Rain must stay out of a drone's cargo box when its end lid is shut.
- The box's mouth has a flat face 12 mm wide all round. Its outline is 220 mm wide and 222 mm high: straight sides for 123 mm from the top, then curving inward at 120 mm radius to a flat bottom.
- The shut lid offers a flat land from 1.5 to 9 mm inside that outline, 3.7 mm from the mouth's face.
- One hand-turned latch at the top, with a hinge at the bottom, holds the lid. The seal may push it open with no more than 80 N in all.
- It must recover after long storage with the lid shut.
- 40 a year.

With a single latch the seal has to be soft, so it is an EPDM sponge, cut by laser as one closed ring. One piece has no joint that could leak.

A 5 mm sheet in a 3.7 mm gap is squeezed by 26%. That is enough to follow small errors of the two faces without crushing the cells for good. The chosen grade pushes with about 20 kPa at this squeeze.

The ring is 4 mm wide and about 765 mm long, so it pushes with 4 × 765 × 0.020 = 61 N. It lies from 4 to 8 mm inside the outline. The lid's land therefore covers it with 2.5 mm to spare outside and 1 mm inside. It is bonded to the mouth, where the opening lid doesn't drag it.

CAD program (FreeCAD, mm):

```python
"""Lid gasket."""

import math
import FreeCAD as App
import Part
from FreeCAD import Vector

BOX_Y = 110
BOX_H = 222
BOX_EDGE = 7
BOX_R, BOX_KNEE = 120, 123  # the sides curve in below the knee
LID_RIM = 9
GASKET_T = 5
GASKET_W = 4


def flat_section(inset):
    """The box's section laid flat, its top edge along x, as thick as the gasket."""
    y, r, bottom = BOX_Y - inset, BOX_R - inset, inset - BOX_H
    foot = BOX_Y - BOX_R + math.sqrt(r ** 2 - (bottom + BOX_KNEE) ** 2)
    half = math.asin((-bottom - BOX_KNEE) / r) / 2
    mid_x = BOX_Y - BOX_R + r * math.cos(half)
    mid_y = -BOX_KNEE - r * math.sin(half)

    knee_right, knee_left = Vector(y, -BOX_KNEE, 0), Vector(-y, -BOX_KNEE, 0)
    foot_right, foot_left = Vector(foot, bottom, 0), Vector(-foot, bottom, 0)
    top_right, top_left = Vector(y, -inset, 0), Vector(-y, -inset, 0)
    wire = Part.Wire([
        Part.LineSegment(knee_right, top_right).toShape(),
        Part.LineSegment(top_right, top_left).toShape(),
        Part.LineSegment(top_left, knee_left).toShape(),
        Part.Arc(knee_left, Vector(-mid_x, mid_y, 0), foot_left).toShape(),
        Part.LineSegment(foot_left, foot_right).toShape(),
        Part.Arc(foot_right, Vector(mid_x, mid_y, 0), knee_right).toShape(),
    ])
    solid = Part.Face(wire).extrude(Vector(0, 0, GASKET_T))

    # the upright edges at the top and bottom corners, not those at the knee
    corners = [e for e in solid.Edges
               if e.BoundBox.ZLength > GASKET_T / 2
               and abs(e.CenterOfMass.y + BOX_KNEE) > 1]
    return solid.makeFillet(max(BOX_EDGE + 1 - inset, 2), corners)


outer = flat_section(LID_RIM - GASKET_W - 1)
inner = flat_section(LID_RIM - 1)

result = outer.cut(inner)
Part.show(result)
```
